A mower charges from a dock with two flat poles; this part takes the current from one of them. 60,000 are needed a year.
- Datum: the flat end of a plastic boss in the mower's charging port, with a pilot for a 2.9 mm screw along its axis. The boss is 6.4 mm across.
- The pole is 20 mm wide and comes toward the boss, parallel to the screw. Its top face is 7.5 mm above the screw's axis, and it stops 21 mm short of the boss's end.
- The port's roof is 11.4 mm above the screw's axis at the port's back wall, and rises by 1 degree toward the mouth.
- That back wall stands 6.5 to 9 mm ahead of the boss's end. The part reaches through it in a window 13 mm wide, from 4.4 to 9.6 mm above the screw's axis.
- Current is up to 1.5 A at 18 V. A lead joins the part at the boss.
- The pole slides in and out several times a day, in damp air, and may arrive a little high or low.

It has to be a spring and a conductor at once, in damp air, so I stamp it from 0.4 mm phosphor bronze and plate it with nickel.

A foot with a 3.2 mm hole is screwed to the boss. From it a leaf 12 mm wide and 23 mm long reaches out over the pole. The leaf's underside lies 6.6 mm above the screw, so the pole lifts it by 0.9 mm. As a plain cantilever, 21 mm long, it would press with 3 x 110,000 x 0.064 x 0.9 / 21³ = 2 N, at 135 MPa in the bend. The foot gives too: 4 mm of it are free between the screw's head and the leaf, which makes the spring softer by 3 x 4 / 21 = 57%. That leaves about 1.3 N and 86 MPa. That is easy work for spring bronze.

Beyond these 23 mm, another 5 mm turn up by 25 degrees. This lead-in rises 2 mm, so a pole that arrives slightly high still slides under. The bends have an inside radius of 1.2 mm, three times the thickness, to keep the strip from cracking.

CAD program (build123d, mm):

```python
"""Charging contact. A free leaf with a lead-in: only the dock's pole, which slides under it, bends it. Its foot lies on z = 0, the boss's end, with the screw's axis along z. Up in the port is +x here, and the leaf reaches toward -z, where the pole comes from."""

from build123d import *

PORT_Z = 93.5
CONTACT_T = 0.4
CONTACT_W = 12
CONTACT_Z = PORT_Z + 3.5
CONTACT_SCREW_Z = PORT_Z - 3.5
CONTACT_FOOT, CONTACT_LEAF, CONTACT_BEND_R, CONTACT_TIP, CONTACT_TIP_ANGLE = 12, 23, 1.2, 5, 25

t, corner = CONTACT_T, CONTACT_Z - CONTACT_SCREW_Z
knee = Vector(corner - t / 2, -CONTACT_LEAF)
with BuildPart() as contact:
    with BuildSketch(Plane.XZ):
        with BuildLine():
            FilletPolyline((corner - CONTACT_FOOT, t / 2), (knee.X, t / 2), knee, knee + Vector(0, -CONTACT_TIP).rotate(Axis.Z, CONTACT_TIP_ANGLE), radius=CONTACT_BEND_R + t / 2)
        trace(line_width=t)
    extrude(amount=CONTACT_W / 2, both=True)
    with Locations((0, 0, t)):
        Hole(1.6)

result = contact.part
```
